This block fills the U-shaped bracket at the foot of a band saw's guide rod and gives two screws something to hold in; 1,000 are needed a year. From the rod's axis at mid-height, the bracket spans 9 mm left to 11 mm right, its front plate's inner face lies 15 mm in front, its legs are 20 mm apart inside and reach 16 mm back, and its inner bends have a 2 mm radius; the rod's M6 end passes down through both legs and is clamped by a nut. An M5 thumb screw, undone daily, enters from the front 3 mm left of the axis, and an M5 screw enters the left face 10.8 mm behind the axis, carrying a roller whose middle is 14.5 mm left of the axis and is pushed back with 100 N, amid wet meat and detergent.

The block is white acetal, sawn from a bar of the right section and drilled. Acetal takes up no fat or water to speak of, but it creeps under a clamped nut and wears as a thread. So metal takes both duties: an 8.1 mm hole through the full 20 mm height holds a steel bush for the rod's clamping force, and two 6.4 mm holes, 9.5 mm deep, take brass M5 inserts. The usual knurled M5 insert needs that size: a 6 mm hole would be 0.4 mm too narrow for it.

The roller's 100 N acts 5.5 mm outside the left face. On a 9 mm insert in a 6.4 mm hole that gives about 13 MPa at its edge, which acetal bears easily.

The section is 20 mm high to fill the bracket, with 2 mm chamfers in front to clear its bends. It runs 19 mm behind the rod's axis, which leaves 5 mm of plastic behind the roller's insert. Between the front insert's hole and the bush there is still 1.4 mm.

CAD program (CadQuery, mm):

```python
"""Support block. The rod's axis is at x = 120, y = 53, and mid-height at z = 0; x runs to the right, y to the back."""

import cadquery as cq

BLADE_BACK = 55.5
ROD_X = 120
ROD_Y = 53
BRACKET_X = (111, 131)
BRACKET_Y = (36, 69)
BRACKET_T = 2
BLOCK_H = 20
SUPPORT_BACK = 72
THUMB_X = 117
ROLLER_Y = BLADE_BACK + 8.3
BUSH_D = 8
INSERT_D = 6.4  # the hole that a knurled M5 insert needs
INSERT_L = 9

SUPPORT_FRONT = BRACKET_Y[0] + BRACKET_T
SUPPORT_SECTION = [
    (SUPPORT_FRONT, -8),
    (SUPPORT_FRONT + 2, -10),
    (SUPPORT_BACK, -10),
    (SUPPORT_BACK, 10),
    (SUPPORT_FRONT + 2, 10),
    (SUPPORT_FRONT, 8),
]

support = (
    cq.Workplane("YZ", origin=(BRACKET_X[0], 0, 0))
    .polyline(SUPPORT_SECTION)
    .close()
    .extrude(BRACKET_X[1] - BRACKET_X[0])
)

# a steel bush and two brass inserts take the screws' pull
bush = (
    cq.Workplane("XY", origin=(ROD_X, ROD_Y, -BLOCK_H / 2))
    .circle((BUSH_D + 0.1) / 2)
    .extrude(BLOCK_H)
)
thumb_insert = (
    cq.Workplane("XZ", origin=(THUMB_X, SUPPORT_FRONT, 0))
    .circle(INSERT_D / 2)
    .extrude(-(INSERT_L + 0.5))
)
roller_insert = (
    cq.Workplane("YZ", origin=(BRACKET_X[0], ROLLER_Y, 0))
    .circle(INSERT_D / 2)
    .extrude(INSERT_L + 0.5)
)

result = support.cut(bush).cut(thumb_insert).cut(roller_insert)
```
